Two parallel links swing on this post to lift a probe. The datum is the lower link's pivot. The upper pivot lies 8 mm forward and 10 mm up, and both links turn with brass bushes 3.46 mm across. The post stands on a sheet floor 3.5 mm below the datum, on a line 2.6 mm from the links' faces. M2 screws come up through the floor 5 mm forward and 4.5 mm back, and 2 mm dowels fit 9.5 mm forward and 8.5 mm back. At full lift a pin on the lower link must meet a stop 16 mm forward and 7.9 mm up, adjustable by 0.7 mm either way, with up to 2.2 N upward. Side room allows 5.8 mm of thickness. Make 15 a year.

The links stay parallel only if their pivots do, so both bearings belong in one solid piece, reamed in one set-up. I mill it from 6061 aluminium, 5 mm thick.

The bores are 3.5 mm, which gives the bushes 0.04 mm of play for grease. At least 1.75 mm of metal surrounds them.

The foot is 23 mm long, so the dowels stand 18 mm apart and square the post on the floor. They and the M2 threads enter from below, at mid-thickness. The screw holes pass the lower bearing with 1.75 mm to spare at the closest.

An arm 4.2 mm deep reaches forward over the pin. A vertical M2 thread in it takes a set screw as the adjustable stop, with ten turns engaged. The 2.2 N acts 4 mm from the arm's root and bends it with 2.2 x 4/14.7 = 0.6 MPa. The inner corners have 4.5 mm radii, so an 8 mm cutter can follow the outline.

CAD program (CadQuery, mm):

```python
"""Pivot post. Drawn on its side: y is up and forward is -x. The datum, the lower link's pivot, lies at x = 58, y = 4.7. Two dowels in its long foot square it on the chassis, which is the sheet floor, and its arm carries the stop screw."""

import math
import cadquery as cq

PITCH = {2: 0.4, 2.5: 0.45, 3: 0.5, 4: 0.7}  # ISO metric coarse
LEAD_IN = 0.3
DRILL_POINT = 118
DOWEL_D = 2
CHASSIS_T = 1.2
LIFT = 17
SHORT_ARM = 8.5
HUB_R = 2.5
DRIVE_Z = 13.2
CRANK_AT = (58, DRIVE_Z - SHORT_ARM)
GUIDE_STEP = (-8, 10)
GUIDE_AT = (CRANK_AT[0] + GUIDE_STEP[0], CRANK_AT[1] + GUIDE_STEP[1])
POST_T = 5
POST_RIM = 4
POST_R = 4.5
POST_END, POST_SCREWS, POST_THREAD, POST_DRILL = 69, (53, 62.5), 4.5, 5.5
POST_DOWELS, POST_DOWEL_IN = (48.5, 66.5), 4.5
PIVOT_BORE = 3.5
STOP_PIN = (-17, 1)
POST_TOP, POST_ARM, POST_NOSE, POST_NOSE_R = GUIDE_AT[1] + POST_RIM, 4.2, 3.5, 1
STOP_X = CRANK_AT[0] + STOP_PIN[0] * math.cos(math.radians(LIFT)) + STOP_PIN[1] * math.sin(math.radians(LIFT))


def drilled(d, depth):
    """What a twist drill takes out below z = 0, with its point."""
    tip = depth + d / 2 / math.tan(math.radians(DRILL_POINT / 2))
    return (
        cq.Workplane("XZ")
        .polyline([(0, 0), (0, -tip), (d / 2, -depth), (d / 2, 0)])
        .close()
        .revolve(360, (0, 0), (0, 1))
    )


def reamed_blind(d, depth):
    """A reamed hole below z = 0; the drill goes 0.5 deeper."""
    return drilled(round(d - 0.2, 1), depth + 0.5).union(cq.Workplane("XY").circle(d / 2).extrude(-depth))


left, neck, step = GUIDE_AT[0] - POST_RIM, GUIDE_AT[0] + POST_RIM, CRANK_AT[1] + POST_RIM
nose, under = STOP_X - POST_NOSE, POST_TOP - POST_ARM
corners = [(left, CHASSIS_T, 0), (POST_END, CHASSIS_T, 0), (POST_END, step, HUB_R), (neck, step, POST_R), (neck, POST_TOP, HUB_R),
           (nose, POST_TOP, POST_NOSE_R), (nose, under, POST_NOSE_R), (left, under, POST_R)]

post = (
    cq.Workplane("XY")
    .polyline([(x, y) for x, y, _ in corners])
    .close()
    .pushPoints([CRANK_AT, GUIDE_AT])
    .circle(PIVOT_BORE / 2)
    .extrude(POST_T)
    .edges("%CIRCLE")
    .chamfer(LEAD_IN)
)
for x, y, radius in corners[2:]:
    post = post.edges(cq.selectors.NearestToPointSelector((x, y, POST_T / 2))).fillet(radius)

screw_hole = drilled(2 - PITCH[2], POST_DRILL).union(cq.Workplane("XY").circle(2 / 2).extrude(-POST_THREAD))
dowel_hole = reamed_blind(DOWEL_D, POST_DOWEL_IN + 0.5)
for hole, places in ((screw_hole, POST_SCREWS), (dowel_hole, POST_DOWELS)):
    upward = hole.rotate((0, 0, 0), (1, 0, 0), 90)
    for x in places:
        post = post.cut(upward.translate((x, CHASSIS_T, POST_T / 2)))

stop_hole = cq.Workplane("XZ", origin=(STOP_X, POST_TOP, POST_T / 2)).circle(2 / 2).extrude(POST_TOP)  # tapped M2
post = post.cut(stop_hole)

result = post
```
